The user sets a run time of up to 120 minutes by turning this knob 270° clockwise from off, where it points straight down.

- Shaft: 6 mm with a flat, 4.6 across the flat, which faces up at off. It stands 12.5 mm out of the front panel.
- Time marks: dots on the panel, 20 mm from the axis. They must stay visible, and the pointer must reach them.
- Screw heads 3.2 mm high stand above and below the shaft. Nothing may come further than 28 mm from the axis.
- It must pull off by hand for service, with 20 to 70 N, and not work loose in use.

Dry hands or gloves, indoors. We build 4,000 units a year, with one each.

A bar across a round skirt gives gloved fingers something to twist, and its narrow end serves as pointer. The skirt is 34 mm across, inside the ring of dots. The pointer reaches out over them, cut away underneath up to 8 mm, so they can be seen.

I mould it in ABS and paint it silver. It is hollow, with walls of about 1.8 mm, to avoid sink marks on the face. But the pointer's last 8 mm is solid, 4 to 5 mm thick, and the hub is 3 to 4 mm thick on the side of the shaft's flat, where it joins the grip's sides. Both places may still sink; the first mouldings must be checked for it before they are painted. The grip has 4° of draft.

A plain press fit in plastic slackens with time. The 9 mm hub is therefore slit along one side, and a bought spring ring, 4 x 0.5 mm, squeezes it on the shaft. I estimate a pull of about 45 N, still to be tested. The D-shaped bore is 11 mm deep, which leaves 1.5 mm between skirt and panel, and it widens at its mouth to lead the shaft in.

The model, in CadQuery:

```python
"""Knob, drawn at off: Y points up and Z out of the front panel.
The origin is on the shaft's axis, level with the skirt's rim, 1.5 mm in front of the panel."""

import cadquery as cq

KNOB_D, KNOB_TOP_D, SKIRT_H, DOME_H, KNOB_H = 34, 31, 5.5, 8, 21
KNOB_WALL = 1.8
KNOB_SEAT = 11
KNOB_PRESS = 0.09
HUB_D = 9
HUB_SLIT = 1.6
GRIP_HEAD, GRIP_TIP = (10, 6), (-18.5, 2.8)  # centre and radius of the grip's ends
GRIP_ROOM = (10, 4.2), (-11.5, 2)  # the same for its hollow
GRIP_DRAFT, GRIP_CROWN, GRIP_BLEND, POINTER_Z = 4, 50, 2.5, 8
SHAFT_D, SHAFT_FLAT = 6, 4.6  # standard 6 mm D shaft


def d_section(tight=0):
    """Section of the timer's shaft, with the flat on top."""
    r = (SHAFT_D - tight) / 2
    flat = SHAFT_FLAT - SHAFT_D / 2 - tight / 2
    x = (r**2 - flat**2) ** 0.5
    return cq.Workplane().moveTo(-x, flat).threePointArc((0, -r), (x, flat)).close()


def drop(head, tip):
    """Outline round two circles on the y axis, each as centre and radius."""
    spread = (head[1] - tip[1]) / (head[0] - tip[0])
    (tip_x, tip_y), (head_x, head_y) = [
        (r * (1 - spread**2) ** 0.5, y - r * spread) for y, r in (tip, head)
    ]
    return (
        cq.Workplane()
        .moveTo(tip_x, tip_y)
        .lineTo(head_x, head_y)
        .threePointArc((0, head[0] + head[1]), (-head_x, head_y))
        .lineTo(-tip_x, tip_y)
        .threePointArc((0, tip[0] - tip[1]), (tip_x, tip_y))
        .close()
    )


def knob_form(head, tip, wall=0):
    """Drop-shaped grip and domed skirt; with a wall, the room inside them."""
    crown = (
        cq.Workplane("YZ", origin=(-KNOB_D / 2, 4, KNOB_H - GRIP_CROWN))
        .circle(GRIP_CROWN - wall)
        .extrude(KNOB_D)
    )
    grip = drop(head, tip).extrude(KNOB_H + 1, taper=GRIP_DRAFT).intersect(crown)

    top, edge, rise = DOME_H - wall, KNOB_TOP_D / 2 - wall, DOME_H - SKIRT_H
    dome_r = (edge**2 + rise**2) / (2 * rise)
    rim = (
        cq.Workplane("XZ")
        .polyline([
            (0, top),
            (0, 0),
            (KNOB_D / 2 - wall, 0),
            (KNOB_D / 2 - wall - 0.1, 1.5),
            (edge, SKIRT_H - wall),
        ])
        .threePointArc((edge / 2, top - dome_r + (dome_r**2 - edge**2 / 4) ** 0.5), (0, top))
        .close()
    )
    profile = rim.val().fillet2D(0.8, rim.vertices(">>Z[-2]").vals())
    skirt = cq.Workplane("XZ").add(profile).toPending().revolve(360, (0, 0, 0), (0, 1, 0))
    return grip, skirt


def under_pointer():
    return (
        cq.Workplane()
        .center(0, -KNOB_D / 2 - 0.2 - 10 / 2)
        .rect(12, 10)
        .extrude(POINTER_Z, taper=GRIP_DRAFT)
    )


def knob_room():
    depth = KNOB_H - 1.5 * KNOB_WALL
    grip, skirt = knob_form(*GRIP_ROOM, KNOB_WALL)
    hub = cq.Workplane(obj=cq.Solid.makeCone(HUB_D / 2, HUB_D / 2 + 0.25, KNOB_H))
    slit = cq.Workplane().center(0, -HUB_D / 2).rect(HUB_SLIT, HUB_D).extrude(depth, taper=0.5)
    bore = cq.Workplane(obj=cq.Solid.makeCone(2.2, 1.5, depth, cq.Vector(0, -0.7, 0)))
    return (
        grip.union(skirt)
        .cut(hub)
        .union(slit)
        .union(d_section(KNOB_PRESS).extrude(KNOB_SEAT))
        .union(d_section(-0.02).extrude(KNOB_SEAT * 0.6, taper=0.55))  # lead-in, which the clip closes on the shaft
        .union(bore)
    )


grip, skirt = knob_form(GRIP_HEAD, GRIP_TIP)


def in_corner(edge):
    """Whether the edge runs where the grip meets the skirt."""
    middle = cq.Vertex.makeVertex(*edge.positionAt(0.5).toTuple())
    return all(middle.distance(part.val()) < 1e-3 for part in (grip, skirt))


knob = grip.union(skirt)
knob = knob.edges().filter(in_corner).fillet(GRIP_BLEND)
knob = knob.faces(">Z").edges().fillet(1.2)
knob = knob.cut(under_pointer()).cut(knob_room())

result = knob
```
